A ball valve for 2 in plastic pipe shuts by letting pressure push its floating ball onto a ring. This is the ring; there is one on each side of the ball. Distances are from the ball's centre, along the pipe.

- Ball: 82 mm sphere with a 50 mm bore, turning a quarter turn under load.
- Pocket: 66 mm across, opening to 66.2 mm at its mouth, which is at 27 mm; floor at 36 mm.
- A 55 x 3 mm O-ring in the pocket's floor presses on the ring's back and must seal there.
- 10 bar puts up to 3 kN on the downstream ring.
- Chlorinated water and dilute acid, 5 to 50 °C, no lubricant.
- The ring must not narrow the waterway.
- 20,000 a year.

Low friction without lubricant decides the material: PTFE, which also stands the chlorine and acid. It is turned from tube, because PTFE can't be injection moulded and a plain ring wastes little of a tube.

The face is cut to the ball's own 41 mm radius, so it touches over a band from 25.5 to 30.9 mm radius. That band has a projected area of 950 mm², so 3 kN presses it at 3.2 MPa. A narrow edge would creep under the same load.

The bore is 51 mm, half a millimetre clear of the waterway all round. The outside is 65.8 mm, a loose fit in the pocket, so the O-ring can push the ring forward. The back stops 0.1 mm short of the pocket's floor and is flat for the O-ring. The front lies flush with the pocket's mouth.

The model, in CadQuery:

```python
"""Seat."""

import cadquery as cq

BORE_R = 25
BALL_R = 41
SEAT_R, SEAT_FRONT, SEAT_BACK = 33, 27, 36  # the pocket
SEAT_INNER, SEAT_OUTER = BORE_R + 0.5, SEAT_R - 0.1


seat = (
    cq.Workplane("XY", origin=(0, 0, SEAT_FRONT))
    .circle(SEAT_OUTER)
    .circle(SEAT_INNER)
    .extrude(SEAT_BACK - 0.1 - SEAT_FRONT)
    .cut(cq.Workplane("XY").sphere(BALL_R))
)

result = seat
```
